- Lower body of a table raclette grill: carries the hot top, houses the wiring, stands on the table. 100,000 a year.
- Heights are from the table; the front is at 270°.
- A steel lid, 291 mm across, lies on its rim at 70 mm. It brings down up to 30 N at any of six points, radius 123 mm, at 30° and every 60° on.
- Three M4 nuts in the lid, radius 128 mm, at 60°, 180° and 300°; their 9 mm heads reach down to 69.2 mm. Screws come from below.
- A hot skirt hangs outside, radius 146 to 148.5 mm, down to 64 mm, and drips.
- Front switch: snaps into a 19.8 × 13 mm window in a 2 to 3 mm panel.
- Terminal block, two screws 32 mm apart. Cord 6.5 mm, in a grommet for a 10 mm hole in 2 mm, with a clamp on two screws 18 mm apart.
- Six rubber pads, 3 mm high, with 5 mm stems for a 2 mm sole.
- A 36 mm plug stows underneath.
- The rim reaches 130 °C; air must flow through.

This part needs heat resistance, insulation and many small fixings, so it is one injection moulding in flame-retardant PBT with 30% glass, which bears 130 °C. Walls are 2 mm with 1° of draft.

The floor is at 38 mm, 2 mm above the stowed plug. Six hollow legs at radius 118 mm stand under the six load points. Three hollow towers rise to the nuts' heads, so the screws clamp plastic against nut and not the thin lid.

Fourteen slots in the floor let air in. Twelve notches, 30 × 3 mm, let it out at the rim; they end at 67 mm, behind the skirt, and leave solid rim beside each load point.

The skirt is in the way of a switch in the wall itself. The switch therefore sits in a hood whose 2.4 mm panel stands at 149.5 mm, just outside the skirt. The hood's roof is a gutter that falls 5° to both sides, and the hood is open below so that water drains.

The part in FreeCAD (millimetres):

```python
"""Base."""

import math
import FreeCAD as App
import Part
from FreeCAD import Vector

FLOOR_Z = 38
BASE_Z = 70
PANS = 6
DRAFT = 1
SCREW_AT = 128
SCREW_ANGLES = (60, 180, 300)
NUT_HEAD = (9, 0.8)
M4_HOLE = 4.5
BASE_R, WALL, BASE_ROUND, DRAIN_D = 144.2, 2, 6, 5  # the drain is left where the sprue is drilled out
LEG_AT = 118
LEG_TOP_D = 32
LEG_FOOT_D = 23
FOOT_H = 3
STEM_D = 5
TOWER_D, TOWER_T, TOWER_Z, BOSS_D, PILOT_D = 16, 2.5, BASE_Z - NUT_HEAD[1], 6, 2.45
VENT_AT, VENT_L, VENT_W, VENT_STEP, VENTS = 68, 30, 3, 10, 7  # cool air enters through the floor
OUTLETS, OUTLET_W, OUTLET_H = 12, 30, 3  # and leaves through notches in the rim, behind the deck's skirt
CORD_Y = 90
CORD_Z = 52
GROMMET_D = 10
CLAMP_Y = 68
CLAMP_Z = 56
CLAMP_X = 9
CLAMP_GAP = 5.5
BLOCK_Y = 35
BLOCK_Z = 48
BLOCK_HOLE_X = 16
SWITCH_Y = -149.5
SWITCH_Z = 52
WINDOW = (19.8, 13)
PAD = (29, 27.5, 9)
PANEL_T, WING_ROOM = 2.4, (24.8, 4.4)  # the pad is a hood outside the base's wall, roofed over and open below
GUTTER_Z, GUTTER_LIP, GUTTER_FALL = 60.8, (0.8, 1.8), 5  # its roof is a gutter under the skirt, which falls to both sides
PAN_ANGLES = [k * 360 / PANS for k in range(PANS)]
SUPPORT_ANGLES = [a + 180 / PANS for a in PAN_ANGLES]


def tan(degrees):
    return math.tan(math.radians(degrees))


def polar(radius, degrees):
    return (radius * math.cos(math.radians(degrees)), radius * math.sin(math.radians(degrees)))


def cones(points, z, bottom_r, top_r, height):
    """Upright cones that stand at height z."""
    return Part.makeCompound([Part.makeCone(bottom_r, top_r, height, Vector(x, y, z)) for x, y in points])


def cylinders(points, z, radius, height):
    """Upright cylinders that stand at height z."""
    return [Part.makeCylinder(radius, height, Vector(x, y, z)) for x, y in points]


def frustum(center, bottom, top, height):
    """An upright block that stands on center and goes from the bottom's size to the top's."""
    x, y = bottom[0] / 2, bottom[1] / 2
    top_x, top_y = top[0] / 2, top[1] / 2
    block = Part.makeWedge(-x, 0, -y, -top_y, -top_x, x, height, y, top_y, top_x)
    block.rotate(Vector(0, 0, 0), Vector(1, 0, 0), 90)
    block.translate(center)
    return block


def circles(body, radius):
    """The round edges of this radius."""
    return [e for e in body.Edges if isinstance(e.Curve, Part.Circle) and abs(e.Curve.Radius - radius) < 0.001]


def bowl(inset):
    """The base's outside, or with an inset the room in it."""
    bottom, top_r = FLOOR_Z + inset, BASE_R - inset
    height = BASE_Z - bottom
    bottom_r = top_r - height * tan(DRAFT)
    body = Part.makeCone(bottom_r, top_r, height, Vector(0, 0, bottom))
    body = body.makeFillet(BASE_ROUND - inset, circles(body, bottom_r))
    sole = FOOT_H + inset
    legs = [polar(LEG_AT, a) for a in SUPPORT_ANGLES]
    body = body.fuse(cones(legs, sole, LEG_FOOT_D / 2 - inset, LEG_TOP_D / 2 - inset, bottom - sole))
    body = body.makeFillet(3 - inset, circles(body, LEG_FOOT_D / 2 - inset))
    return body.makeFillet(1 + inset, circles(body, LEG_TOP_D / 2 - inset))


def base_outside():
    top, low = PAD[0] / 2, PAD[0] / 2 - PAD[1] * tan(DRAFT)
    corners = [(-top, BASE_Z), (top, BASE_Z), (low, BASE_Z - PAD[1]), (-low, BASE_Z - PAD[1]), (-top, BASE_Z)]
    outline = Part.makePolygon([Vector(x, SWITCH_Y, z) for x, z in corners])
    pad = Part.Face(outline).extrude(Vector(0, PAD[2], 0))
    return bowl(0).fuse(pad).removeSplitter()


def tower_cores():
    top_r = TOWER_D / 2 - 2.5
    cores = cones(screws, FLOOR_Z, TOWER_D / 2 - 1.5, top_r, TOWER_Z - TOWER_T - FLOOR_Z)
    return cores.makeFillet(0.8, circles(cores, top_r))


def switch_recess():
    """The room for the switch's snap wings, between the pad's panel and the base's wall; it is cored from below."""
    front = SWITCH_Y + PANEL_T - (SWITCH_Z - FLOOR_Z) * tan(DRAFT / 2)
    center = Vector(0, front + WING_ROOM[1] / 2, FLOOR_Z)
    height = SWITCH_Z + WINDOW[1] / 2 - 1 - FLOOR_Z
    bottom_r = 0.6
    top_r = bottom_r - height * tan(DRAFT / 2)
    # the axes of the rounded corners
    x, y = WING_ROOM[0] / 2 - bottom_r, WING_ROOM[1] / 2 - bottom_r
    wide = frustum(center, (2 * (x + bottom_r), 2 * y), (2 * (x + top_r), 2 * y), height)
    deep = frustum(center, (2 * x, 2 * (y + bottom_r)), (2 * x, 2 * (y + top_r)), height)
    corner = Part.makeCone(bottom_r, top_r, height, Vector(0, 0, 0), Vector(0, 0, 1), 90)
    corners = [
        corner.rotated(Vector(0, 0, 0), Vector(0, 0, 1), angle).translated(center + Vector(cx, cy, 0))
        for angle, cx, cy in ((0, x, y), (90, -x, y), (180, -x, -y), (270, x, -y))
    ]
    return wide.multiFuse([deep] + corners).removeSplitter()


def switch_gutter():
    """The room over the hood: the skirt drips into it, behind a lip."""
    back, lip, lip_z = -BASE_R - 0.1, SWITCH_Y + GUTTER_LIP[0], GUTTER_Z + GUTTER_LIP[1]
    corners = [
        (SWITCH_Y, BASE_Z + 2),
        (SWITCH_Y, lip_z),
        (lip, lip_z),
        (lip + 0.5, GUTTER_Z),
        (back - 0.2, GUTTER_Z),
        (back, BASE_Z + 2),
        (SWITCH_Y, BASE_Z + 2),
    ]
    profile = Part.Face(Part.makePolygon([Vector(0, y, z) for y, z in corners]))
    half = profile.extrude(Vector(1, 0, -tan(GUTTER_FALL)) * (PAD[0] / 2 + 1))
    return half.fuse(half.mirror(Vector(0, 0, 0), Vector(1, 0, 0)))


def switch_window():
    corner = Vector(-WINDOW[0] / 2, SWITCH_Y, SWITCH_Z - WINDOW[1] / 2)
    return Part.makeBox(WINDOW[0], PAD[2], WINDOW[1], corner)


def outlets():
    draw = 2 * OUTLET_H * tan(5)
    sections = []
    for z, length, width in ((BASE_Z - OUTLET_H, 10 - draw, OUTLET_W - draw), (BASE_Z, 10, OUTLET_W)):
        x1, x2, y = BASE_R - length / 2, BASE_R + length / 2, width / 2
        sections.append(
            Part.makePolygon([Vector(x1, -y, z), Vector(x2, -y, z), Vector(x2, y, z), Vector(x1, y, z), Vector(x1, -y, z)])
        )
    notch = Part.makeLoft(sections, True, True)
    return [notch.rotated(Vector(0, 0, 0), Vector(0, 0, 1), (180 + k * 360) / OUTLETS) for k in range(OUTLETS)]


def vents():
    r = VENT_W / 2
    x1, x2 = VENT_AT - VENT_L / 2 + r, VENT_AT + VENT_L / 2 - r
    z = FLOOR_Z
    outline = Part.Wire([
        Part.LineSegment(Vector(x1, -r, z), Vector(x2, -r, z)).toShape(),
        Part.Arc(Vector(x2, -r, z), Vector(x2 + r, 0, z), Vector(x2, r, z)).toShape(),
        Part.LineSegment(Vector(x2, r, z), Vector(x1, r, z)).toShape(),
        Part.Arc(Vector(x1, r, z), Vector(x1 - r, 0, z), Vector(x1, -r, z)).toShape(),
    ])
    slot = Part.Face(outline).extrude(Vector(0, 0, WALL))
    vent_span = VENT_STEP * (VENTS - 1)
    return [
        slot.rotated(Vector(0, 0, 0), Vector(0, 0, 1), middle - vent_span / 2 + k * VENT_STEP)
        for middle in (0, 180)
        for k in range(VENTS)
    ]


floor = FLOOR_Z + WALL
screws = [polar(SCREW_AT, a) for a in SCREW_ANGLES]
base = base_outside().cut(bowl(WALL))

# hollow towers for the screws from below
base = base.fuse(cones(screws, floor, TOWER_D / 2, TOWER_D / 2 - 1, TOWER_Z - floor))
base = base.makeFillet(0.8, circles(base, TOWER_D / 2))
base = base.cut(tower_cores())
base = base.cut(cylinders(screws, TOWER_Z - TOWER_T, M4_HOLE / 2, TOWER_T))

# the cord's saddle
length, width = 2 * CLAMP_X - BOSS_D + 1.5, 1.6
height = CORD_Z - CLAMP_GAP / 2 - floor
draw = 2 * height * tan(DRAFT / 2)
base = base.fuse(frustum(Vector(0, CLAMP_Y, floor), (length, width), (length - draw, width - draw), height))

# bosses for the clamp and the terminal block
for x, y, z in ((CLAMP_X, CLAMP_Y, CLAMP_Z), (BLOCK_HOLE_X, BLOCK_Y, BLOCK_Z)):
    points = [(-x, y), (x, y)]
    height = z - floor
    draw = height * tan(DRAFT / 2)
    boss_r, pilot_r = BOSS_D / 2 + 0.15, PILOT_D / 2 - 0.15
    bosses = cones(points, floor, boss_r, boss_r - draw, height)
    base = base.fuse(bosses.cut(cones(points, floor, pilot_r, pilot_r + draw, height)))

base = base.cut(vents())
base = base.cut(Part.makeCylinder(GROMMET_D / 2, WALL, Vector(0, CORD_Y, FLOOR_Z)))
base = base.cut(Part.makeCylinder(DRAIN_D / 2, WALL, Vector(0, 0, FLOOR_Z)))
base = base.cut(cylinders([polar(LEG_AT, a) for a in SUPPORT_ANGLES], FOOT_H, STEM_D / 2, WALL))
base = base.cut(outlets())
base = base.cut(switch_recess()).cut(switch_gutter()).cut(switch_window())

result = base.removeSplitter()
Part.show(result)
```
